This part ties the front wall of a thin plastic cover to the flat metal deck of a patrol robot. Taking as datum the line where the wall's inner face meets the deck, the wall leans back 3° and gets two M4 screws from outside, 62 mm to either side of the middle and 67 mm up its slope, while the 2 mm deck has two clearance holes 50 mm to either side and 22 mm behind the line, over M4 press nuts in a 2 mm beam beneath it; two 10 mm posts of another unit, 24 mm to either side and also 22 mm behind, must not be touched. A knock on the cover can put 50 N on the two upper screws together, indoors, and the yearly need is 100.

Two screws up a leaning wall and two in a flat deck make an angle bracket, bent 3° past square. I take 2 mm 5052 sheet, 138 mm wide, with a 30 mm foot.

The upright needs metal only at its screws. Above a 22 mm strip it is cut away between two ears, each 17 mm wide. With 25 N on each ear, 45 mm above the strip, the stress is about 100 MPa; 5052-H32 yields near 190.

The foot has a notch 72 mm wide that starts 14 mm behind the heel, so it passes the posts with 3 mm in front and 7 mm at the sides. The upper threads are M4 press nuts, because the cover hides them when its screws go in. The foot has 4.5 mm clearance holes.

CAD program (FreeCAD, mm):

```python
"""Turret bracket; the turret is the plastic cover. Drawn where it stands on the robot: the line where the wall's inner face meets the deck lies at y = -317, z = 408, and +y points behind it."""

import math
import FreeCAD as App
import Part
from FreeCAD import Vector

BOTH = (1, -1)
BEND_R = {1.5: 2, 2: 3, 3: 4}  # inside bend radius by sheet thickness
SHEET = 2
CLEAR = {3: 3.4, 4: 4.5, 5: 5.5, 6: 6.6}  # ISO 273, medium
NUT_HOLE = {3: 4.2, 4: 5.4, 5: 6.4, 6: 8.7}  # self-clinching nuts
DECK = 408
WALL = 3
DRAFT = 3
TURRET_FRONT = -320
TURRET_SCREW_X = 62
TURRET_SCREW_Z = 475
SCANNER_Y = -280
SCANNER_BEAM_Y = SCANNER_Y + 1
SCANNER_POST_X = 24
SCANNER_POST_Y = 16


def tan(degrees):
    return math.tan(math.radians(degrees))


def shift(x, y, z):
    return App.Placement(Vector(x, y, z), App.Rotation())


RIGHT = Vector(1, 0, 0)
TURRET_FOOT_SCREWS = [shift(s * 50, SCANNER_BEAM_Y - SCANNER_POST_Y, DECK + SHEET) for s in BOTH]
TURRET_FACE = App.Placement(Vector(0, TURRET_FRONT, DECK), App.Rotation(RIGHT, 90 - DRAFT))
TURRET_SCREWS = [TURRET_FACE * shift(s * TURRET_SCREW_X, TURRET_SCREW_Z - DECK, 0) for s in BOTH]


def block(x0, x1, y0, y1, z0, z1, corner):
    """A box with its upright edges rounded."""
    box = Part.makeBox(x1 - x0, y1 - y0, z1 - z0, Vector(x0, y0, z0))
    return box.makeFillet(corner, [e for e in box.Edges if abs(e.Vertexes[0].Z - e.Vertexes[1].Z) > 1e-6])


def round_bend(shape, point, radius):
    """Rounds the edge whose middle lies at the point."""
    return shape.makeFillet(radius, [e for e in shape.Edges if e.CenterOfMass.distanceToPoint(point) < 1e-4])


def drills(places, d, depth):
    """Plain holes down to depth under each seat."""
    return [Part.makeCylinder(d / 2, depth + 1, Vector(0, 0, -depth)).transformed(p.toMatrix()) for p in places]


inner = TURRET_FACE * shift(0, 0, -WALL)
height = TURRET_SCREW_Z - DECK + 7
half_width = TURRET_SCREW_X + 7
top = inner.multVec(Vector(0, height, 0))
heel = top.y - (top.z - DECK) * tan(DRAFT)
crook = heel + SHEET / math.cos(math.radians(DRAFT)) + SHEET * tan(DRAFT)

# The bent sheet
section = [
    top,
    Vector(0, heel, DECK),
    Vector(0, heel + 30, DECK),
    Vector(0, heel + 30, DECK + SHEET),
    Vector(0, crook, DECK + SHEET),
    inner.multVec(Vector(0, height, -SHEET)),
]
profile = Part.Face(Part.makePolygon(section + section[:1]))
profile.translate(RIGHT * -half_width)
bracket = profile.extrude(RIGHT * (2 * half_width))
bracket = round_bend(bracket, Vector(0, heel, DECK), BEND_R[SHEET] + SHEET)
bracket = round_bend(bracket, Vector(0, crook, DECK + SHEET), BEND_R[SHEET])

# Upper corners of the wall
bracket = bracket.makeChamfer(5, [e for e in bracket.Edges if abs(e.Length - SHEET) < 1e-4 and e.CenterOfMass.z > TURRET_SCREW_Z])

window = block(-52, 52, 22, 100, -SHEET - 1, 1, 10).transformed(inner.toMatrix())
notch = block(-SCANNER_POST_X - 12, SCANNER_POST_X + 12, heel + 14, 0, DECK - 1, DECK + SHEET + 1, 5)  # clears the scanner's posts
holes = drills(TURRET_FOOT_SCREWS, CLEAR[4], SHEET + 1) + drills(TURRET_SCREWS, NUT_HOLE[4], WALL + SHEET + 1)
for tool in [window, notch] + holes:
    bracket = bracket.cut(tool)

result = bracket.removeSplitter()
Part.show(result)
```
